A slider in a circuit breaker carries the toggle's push to the main shaft. It runs up and down in front of a 3 mm steel plate, and this shoe must guide it through a slot from behind.

Heights are measured from the toggle's pin in the slider, with the slider down.
- Slot: 8.4 mm wide, from 26 mm below the pin to 74 mm above. The slider rises 30 mm, and 31.5 mm at most.
- Slider's back: 14 mm wide, 0.2 mm in front of the plate, from 8.5 to 49 mm high, with M3 threads at 12 and 19 mm.
- The toggle pushes the slider sideways with an estimated 250 N, at the pin's height and 15 mm in front of the plate.
- A trip arm swings 8 mm behind the plate.
- The main shaft's drive arm, 6 mm thick, reaches through the slot into the slider above the shoe. With the slider up, it comes down to 25 mm above the pin, which has risen too.
- Beside the slot, 28 mm up, a bush's 1 mm flange stands behind the plate. Its edge is 7.75 mm from the slot's middle.
- The slot's edges are bare steel, greased; -5 to 40 °C.
- One to a breaker, 4,000 a year.

The shoe has a T section: a tongue in the slot and a wider body behind the plate. The tongue is 8 mm wide, for 0.4 mm of play, and 5.4 mm thick. Its front 2 mm lie in a groove in the slider's back; the other 3.4 mm let slider and shoe hold the 3 mm plate between them without pinching it.

It runs from 18 mm below the toggle's pin to 23 mm above, 2 mm short of the drive arm. The side push thus falls between its ends and can't swing the shoe round in the slot. Over 41 × 3 mm the pressure is only 250 / 123 = 2 MPa, and the play allows a tilt of about 0.6°.

The groove is there because screws alone don't keep the slider from swinging on the shoe. Both sit above the pin, so the push turns it about them with 250 × 15.5 = 3,900 Nmm. Two M3 screws, tightened to about 1,100 N each, resist by friction with only 2 × 1,100 × 0.15 × 3.5 = 1,200 Nmm. On a flat back the slider can then slip by about 3° in the 3.4 mm holes and work the screws loose.

The slider's designer is asked for this groove: 8 mm wide, 2 mm deep, and milled up the back from the lower edge to 24 mm, where it runs out into the drive arm's opening. It is to leave the zinc-plated tongue 0.05 mm of play at most. Tongue and groove meet from 8.5 to 23 mm high, so the slider can swing by only 0.05 / 14.5, or 0.2°, and thread lock keeps the screws. The push presses the groove's sides with at most 250 / (14.5 × 2) + 6 × 3,900 / (2 × 14.5²) = 64 MPa, which C45 and the slider's cast steel bear easily. Below the slider the tongue stands 2.2 mm in front of the plate, still 4.4 mm behind the end of the toggle's pin.

The push also acts well in front of the plate and tries to twist the slider out of the slot. The 14 mm body overlaps each edge by 2.8 mm and holds it, and still passes the bush's flange with 0.55 mm to spare. Two M3 × 12 screws go through from behind and hold in 3.6 mm of the slider's thread; their heads end 5.6 mm behind the plate, clear of the trip arm.

Bright C45 key steel already has true faces, so only the tongue is milled and the holes drilled. Zinc keeps off rust.

The model, in build123d:

```python
"""Slider shoe. Its tongue runs in the rear plate's slot, whose track is bare and greased, and is keyed into the slider's back.

Y runs up from the toggle's pin, and Z forward from the shoe's back face.
"""

from build123d import *

TRACK_PLAY = 0.4
CLEAR = {2.5: 2.9, 3: 3.4, 4: 4.5, 5: 5.5, 6: 6.6, 8: 9}
PLATE_T = 3
SHOE_T = 3
SHOE_TONGUE = 8
SHOE_KEY = 2  # the tongue's depth in the slider's groove, which keeps the slider from swinging on the screws
SHOE_SCREW_ZS = (12, 19)
SLIDER_HALF = 7
SHOE_ENDS = (-18, 23)


def block(x0, x1, y0, y1, z0, z1, mode=Mode.ADD):
    with Locations(((x0 + x1) / 2, (y0 + y1) / 2, (z0 + z1) / 2)):
        Box(abs(x1 - x0), abs(y1 - y0), abs(z1 - z0), mode=mode)


def rounds(plane, diameter, length, *points, mode=Mode.SUBTRACT, taper=0):
    """Bores, or bosses, from a plane along its normal."""
    with BuildSketch(plane) as circles:
        with Locations(*points):
            Circle(diameter / 2)
    extrude(circles.sketch, length, taper=taper, mode=mode)


with BuildPart() as shoe:
    block(-SLIDER_HALF, SLIDER_HALF, *SHOE_ENDS, 0, SHOE_T)
    block(-SHOE_TONGUE / 2, SHOE_TONGUE / 2, *SHOE_ENDS, SHOE_T, SHOE_T + PLATE_T + TRACK_PLAY + SHOE_KEY)
    rounds(Plane.XY, CLEAR[3], 9, *[(0, z) for z in SHOE_SCREW_ZS])

result = shoe.part
```
